- Carries the steering bearings of a three-wheeled pedestrian machine, and joins two plates of its welded frame.
- Heights are from the underside of the lower plate, on the steering axis.
- Lower plate: 0 to 25 mm, hole 86.4 mm. Upper plate: 156 to 162 mm, hole 76.4 mm.
- Lower taper roller bearing 45 × 75 × 20: the back of its cup faces up, at 52 mm. Its seal, 75 mm outside, lies below it at 17 to 25 mm.
- Upper bearing 35 × 62 × 18: the back of its cup faces down, at 118 mm. Its seal, 62 mm outside, lies above it at 152 to 159 mm.
- The shaft between the bearings tapers from 45 to 35 mm.
- The wheel bends the shaft with 630 N m at the lower bearing, or 1,480 N m when it jams, and carries 1.3 kN.
- Wet grass and sand; 150 a year.

The bearings' middles are 85 mm apart, so a jam loads the upper one with about 17 kN. Both seats must therefore be stiff and in line.

I turn the piece from thick S235 tube, which welds readily to the frame. Welding would pull finished seats out of line, so they keep some stock and are bored afterwards: 74.98 and 61.98 mm, an interference of 0.02 mm for the cups. Each seal shares the bore of its bearing, which saves a step.

The body is 92 mm outside, leaving 8.5 mm of wall round the larger cup. It steps down to 86 mm in the lower plate and 76 mm in the upper. The two shoulders, 131 mm apart, set the plates' spacing before welding.

Between the seats the bore narrows to leave a 4 mm shoulder behind each cup. A cone joins the two diameters, and the shaft passes freely through the 54 mm waist.

The model, in build123d:

```python
"""Headstock."""

from functools import cache
from math import radians, sin, tan
from build123d import *

PRESS = 0.02
FRAME_TOP = 680
RAIL = 6
DECK = 25
DECK_TOP = 543
HEADSTOCK_D, HEADSTOCK_SPIGOT, HEADSTOCK_NECK = 92, 86, 76
STEER_BEARINGS, LOWER_BEARING, UPPER_BEARING = (550, 636), (45, 75, 20), (35, 62, 18)  # their undersides; bore, outside and width of a 32009 X and a 32007 X


def rounded(points, radius=0):
    """A closed wire through corners (u, v), or (u, v, radius of that corner)."""
    corners, runs = [Vector(p[0], p[1]) for p in points], []
    for k, at in enumerate(corners):
        r = points[k][2] if len(points[k]) > 2 else radius
        a, b = (corners[k - 1] - at).normalized(), (corners[(k + 1) % len(corners)] - at).normalized()
        half = radians(a.get_angle(b)) / 2
        runs.append([at + a * (r / tan(half)), at + (a + b).normalized() * (r / sin(half) - r), at + b * (r / tan(half))] if r else [at])
    edges = []
    for run, after in zip(runs, runs[1:] + runs[:1]):
        if len(run) == 3:
            edges.append(Edge.make_three_point_arc(*run))
        if (after[0] - run[-1]).length > 1e-6:
            edges.append(Edge.make_line(run[-1], after[0]))
    return Wire(edges)


def outline(points, plane=Plane.XY, radius=0):
    """A sketch of that outline on the plane, facing the way the plane does."""
    turning = sum(a[0] * b[1] - a[1] * b[0] for a, b in zip(points, [*points[1:], points[0]]))
    return plane * Face(rounded(points if turning > 0 else points[::-1], radius))


def turn(profile, at=Location(), mode=Mode.ADD):
    """Revolves corners (radius, z) about z."""
    add(at * Solid.revolve(outline(profile, Plane.XZ), 360, Axis.Z), mode=mode)


CUP_SEATS = [(STEER_BEARINGS[0] + LOWER_BEARING[2], LOWER_BEARING[1] - PRESS), (STEER_BEARINGS[1], UPPER_BEARING[1] - PRESS)]  # the floor and the diameter of each


@cache
def make_headstock(stock=0):
    """The seats of its cups and seals keep that stock until they are bored in the welded frame."""
    (low, a), (high, b) = [(z, d / 2) for z, d in CUP_SEATS]
    bottom, top, r, foot, neck = DECK_TOP - DECK, FRAME_TOP, HEADSTOCK_D / 2, HEADSTOCK_SPIGOT / 2, HEADSTOCK_NECK / 2
    with BuildPart() as p:
        turn([(a + 1, bottom), (foot - 1, bottom), (foot, bottom + 1), (foot, DECK_TOP), (r, DECK_TOP), (r, top - RAIL), (neck, top - RAIL), (neck, top - 1), (neck - 1, top), (b + 1, top),
              (b - stock, top - 1 - stock), (b - stock, high), (b - 4, high), (b - 4, low + 14), (a - 4, low + 6), (a - 4, low), (a - stock, low), (a - stock, bottom + 1 + stock)], Pos(0, 0, -bottom))
    return p.part


result = make_headstock()
```
